This block carries nitrogen at up to 10 bar, or vacuum, from the inlet past a bypass plug to a valve chamber and out through the valve's seat; 3,000 a year are needed, and they are washed ultrasonically. Measured from the centre of its underside, x towards the inlet, it takes M4 screws from below at (34.5, 9) and (-34.5, -9), 9/16-18 fittings with 10 mm studs and O-rings 12 x 2 at both ends, 12.7 up, and on their axis the 10 mm plug, 6 long, centred at x 10.8. On top sit a sensor at x 10.8 (gas holes at ±10, O-rings 3 x 1.5, M3 at ±10, ±8.5), a valve at x -23 (15 mm spigot, O-ring 15 x 1.5, M3 at ±8.5, ±8.5, spring rim 3.5 deep, M5 x 0.5 seat with O-ring 4 x 1 shouldered 7.76 deep) and pillars at x -8 and 31 (M3 at y ±8.5).

Gas under pressure and repeated washing call for a dense, corrosion-resistant body, so the block is 316L, milled from bar and electropolished. A casting could be porous. The M4 screws, 69 mm apart, lead to a length of 76, which leaves 1.5 mm of steel outside each thread.

Every passage is a straight drilling from the top or an end, so no hole needs a plug and four set-ups reach everything. From the inlet the bore steps from 12.9 to 10, 8 and 5 mm. The step from 10 to 8 stops the bypass plug. The 12.9 bore runs 21.5 deep, past the first sensor hole, so the plug's O-ring slides by without touching that hole's edge.

The 5 mm gallery ends under a 2 mm feed hole into the valve chamber, 5.3 mm from the seat's axis. Below the seat a 4.5 mm hole breaks into the end of the outlet port.

The O-rings of the fittings and the seat are wider than the bores that squeeze them: the fittings' rings, 16 mm across, enter 15.2 mm bores, and the seat's ring, 6 mm across, a 5.6 mm one. Sharp edges could cut them while they are screwed in, and gas would leak. So these mouths have 60° countersinks, 16.2 mm wide at the ports and 6.2 mm at the seat, like the one that leads the plug's O-ring into its bore. They are 0.87 and 0.52 mm deep, which leaves the rings 1.73 and 0.78 mm of straight bore to seal on.

CAD program (build123d, mm):

```python
"""Base block."""

from math import radians, tan
from build123d import *

PITCH = {2.5: 0.45, 3: 0.5, 4: 0.7, 5: 0.5, 6: 1}  # metric threads; the M5 is fine
BLOCK_L, BLOCK_W, BLOCK_H = 76, 28.5, 31.5
AXIS_Z = 12.7
MOUNT_M, MOUNT_DEPTH, MOUNTS = 4, 6, [(34.5, 9), (-34.5, -9)]  # MFC foot, 69 x 18 diagonal
PORT_D = 14.29
PORT_CORE = 12.9
PORT_THREAD, PORT_DEPTH, INLET_DEPTH = 12.2, 14.5, 21.5
PORT_GLAND_D, PORT_GLAND_H = 15.2, 2.6
PORT_MOUTH, SEAT_MOUTH = 16.2, 6.2  # countersinks that lead in O-rings 16 and 6 across
BORE_D, BORE_MOUTH, PLENUM_D, PLENUM_DEPTH, GALLERY_D, GALLERY_DEPTH = 10, 11, 8, 40, 5, 56
DRILLING_D, FEED_R, OUTLET_Z = 2, 5.3, 15.5  # sensor taps, valve feed and outlet
TAP_GLAND_D, GLAND_H = 6.1, 1.15
SCREW_M, SCREW_DEPTH = 3, 6
SEAT_RING = (4, 1)
RING_GROOVE_W, RING_GAP = 1.3, 0.8  # room for a cord of 1
HOLDER_L = 6
CARD_X = 10.8
BORE_DEPTH = BLOCK_L / 2 - CARD_X + HOLDER_L / 2  # the bypass lies midway between the taps
FOOT_SCREWS = [(x, y) for y in (-8.5, 8.5) for x in (-10, 10)]
CAP_SPAN = 20
LEGS = [(-CAP_SPAN / 2, 0), (CAP_SPAN / 2, 0)]
VALVE_X = -23
DENT = 0.04
CHAMBER_D, SPIGOT_D, GUIDE_DEPTH, VALVE_GLAND_D = 13, 15, 3, 18.8
SEAT_M = 5
SEAT_HEAD = 1.7
SEAT_THREAD = 6.6
NOZZLE_H = 0.5
TIP_HEAD = 1.8
GUIDE_T = 0.5
SHIM_T = 0.3  # nominal shim in the valve; one of 0.1 to 0.5 is picked at assembly to suit the depth as made
FLANGE_SCREWS = [(x, y) for x in (-8.5, 8.5) for y in (-8.5, 8.5)]
CHAMBER_DEPTH = GUIDE_DEPTH + GUIDE_T + SHIM_T + TIP_HEAD - DENT + NOZZLE_H + SEAT_HEAD
SEAT_GLAND_D = SEAT_RING[0] + 2 * RING_GAP
PILLAR_X = -8
PILLARS = (PILLAR_X, 31)
TOE_SCREWS = [(0, -8.5), (0, 8.5)]
UP = (Align.CENTER, Align.CENTER, Align.MIN)
CUT = Mode.SUBTRACT


def rod(d, z0, z1, mode=Mode.ADD):
    """A round feature on the z axis."""
    with Locations((0, 0, z0)):
        Cylinder(d / 2, z1 - z0, align=UP, mode=mode)


def point_length(d):
    return d / 2 / tan(radians(59))


def drilled(d, depth):
    """A blind hole toward -z, ending in the drill's point."""
    rod(d, -depth, 0, CUT)
    with Locations((0, 0, -depth - point_length(d))):
        Cone(0, d / 2, point_length(d), align=UP, mode=CUT)


def core_depth(m, depth):
    return depth + 3 * PITCH[m]


def tapped(m, depth):
    drilled(m - PITCH[m], core_depth(m, depth))
    rod(m, -depth, 0, CUT)


with BuildPart() as block:
    Box(BLOCK_L, BLOCK_W, BLOCK_H, align=UP)
    inlet, outlet = (Location((side * BLOCK_L / 2, 0, AXIS_Z), (0, side * 90, 0)) for side in (1, -1))
    with Locations(inlet, outlet):
        CounterSinkHole(PORT_GLAND_D / 2, PORT_MOUTH / 2, PORT_GLAND_H, 60)
        rod(PORT_D, -PORT_THREAD, 0, CUT)
        rod(PORT_CORE, -PORT_DEPTH, 0, CUT)
    with Locations(inlet):
        rod(PORT_CORE, -INLET_DEPTH, 0, CUT)  # the bypass seal passes clear of the sensor tap
        with Locations((0, 0, -INLET_DEPTH)):
            CounterSinkHole(BORE_D / 2, BORE_MOUTH / 2, BORE_DEPTH - INLET_DEPTH, 60)
        drilled(PLENUM_D, PLENUM_DEPTH)
        drilled(GALLERY_D, GALLERY_DEPTH)
    with Locations((CARD_X, 0, BLOCK_H)):
        with Locations(*LEGS):
            rod(TAP_GLAND_D, -GLAND_H, 0, CUT)
            rod(DRILLING_D, AXIS_Z - BLOCK_H, 0, CUT)
        with Locations(*FOOT_SCREWS):
            tapped(SCREW_M, SCREW_DEPTH)
    with Locations((VALVE_X, 0, BLOCK_H)):
        rod(VALVE_GLAND_D, -GLAND_H, 0, CUT)
        rod(SPIGOT_D, -GUIDE_DEPTH - GUIDE_T, 0, CUT)
        rod(CHAMBER_D, -CHAMBER_DEPTH, 0, CUT)
        with Locations((0, 0, -CHAMBER_DEPTH)):
            CounterSinkHole(SEAT_GLAND_D / 2, SEAT_MOUTH / 2, RING_GROOVE_W, 60)
        rod(SEAT_M, -CHAMBER_DEPTH - SEAT_THREAD, 0, CUT)
        drilled(SEAT_M - PITCH[SEAT_M], BLOCK_H - OUTLET_Z)
        with Locations((FEED_R, 0)):
            rod(DRILLING_D, AXIS_Z - BLOCK_H, 0, CUT)
        with Locations(*FLANGE_SCREWS):
            tapped(SCREW_M, SCREW_DEPTH)
    with Locations(*[(x, 0, BLOCK_H) for x in PILLARS]), Locations(*TOE_SCREWS):
        tapped(SCREW_M, SCREW_DEPTH)
    with Locations(*[Location((x, y, 0), (180, 0, 0)) for x, y in MOUNTS]):
        tapped(MOUNT_M, MOUNT_DEPTH)

result = block.part
```
